The drying bar of a floor scrubber is a shallow suction channel, open below, between two curved walls under a flat 4 mm plate. You have the front wall; 200 a year.

Coordinates: floor, centreline, and y backward from the drive axle. The plate's underside is at z = 58. The rear wall is an arc with its outer face at y = 372 in the middle, radius 620, 5 thick, 40° to each side. Suction enters through a 34 mm hole in the plate at (0, 345). The channel must close at its ends.

A rubber blade, 4 thick, lies on your wall's front face, from the floor up to z = 52. A 1.5 mm strip, z = 26 to 52, clamps it with M5 screws. Blades are changed on site, and the nuts would be out of reach in the channel.

If the bar snags, up to 1,250 N may push on the wall's lower edge before the bar comes loose. Always wet, with detergent.

Constant wetting and welding to the plate point to 304 stainless. The wall is laser cut as a strip, rolled, welded on and powder coated with the bar.

The arc follows from two places. In the middle it must pass ahead of the suction hole, whose front edge is at y = 328, so the wall's rear face is at 322. At the ends it must meet the rear wall. A radius of 850 over 27° to each side does the first and almost the second: the gap narrows from 45 mm to about 1 mm. The arc alone would leave a slit 1.2 mm wide and 36 high at each end, so a TIG weld with filler joins each end to the rear wall, from the plate down to the wall's lower edge, when the wall is welded on. The slit gives the rolled strip room to go in, and the bead stays behind the wall's front face, so that the blade lies flat.

It is 5 thick so that the six M5 screws can thread straight into it, with six turns each and no nuts. They sit at z = 39, the strip's middle, 10° apart.

The wall reaches down to z = 22 and leaves the rest to the blade. A snag of 1,250 N on that edge, spread over 72 mm, bends the root with 1,250 × 36 / 300 = 150 MPa; 304 yields at about 210. The free lower edge is dressed, since hands reach it.

The part in CadQuery (millimetres):

```python
"""Front wall. The origin lies on the floor and the centreline, at the arc's centre, 528 ahead of the drive axle: the brief's y is this y less 528."""

import math

import cadquery as cq

BAR_Z = 58
FRONT_WALL = (322, 850, 27)  # y and radius of the rear face, half angle; a weld closes the last 1.2 to the rear wall at each end
BAR_WALL_T = 5
BAR_WALL_Z = 22
BAND_Z = (26, 52)
BAND_SCREWS = 6


def on_arc(r, angle):
    """A point at radius r, its angle in degrees from +y."""
    a = math.radians(angle)
    return (r * math.sin(a), r * math.cos(a))


wall = FRONT_WALL
inner = FRONT_WALL[1] - BAR_WALL_T
thickness = BAR_WALL_T
low = BAR_WALL_Z
high = BAR_Z
hole_d = 5

layer = (
    cq.Workplane("XY", origin=(0, 0, low))
    .moveTo(*on_arc(inner, -wall[2]))
    .threePointArc((0, inner), on_arc(inner, wall[2]))
    .lineTo(*on_arc(inner + thickness, wall[2]))
    .threePointArc((0, inner + thickness), on_arc(inner + thickness, -wall[2]))
    .close()
    .extrude(high - low)
)

screw = (
    cq.Workplane("XZ", origin=(0, inner - 1, sum(BAND_Z) / 2))
    .circle(hole_d / 2)
    .extrude(-(thickness + 2))
)
span = wall[2] - 2
for k in range(BAND_SCREWS):
    angle = -span + 2 * span * k / (BAND_SCREWS - 1)
    layer = layer.cut(screw.rotate((0, 0, 0), (0, 0, 1), angle))

result = layer
```
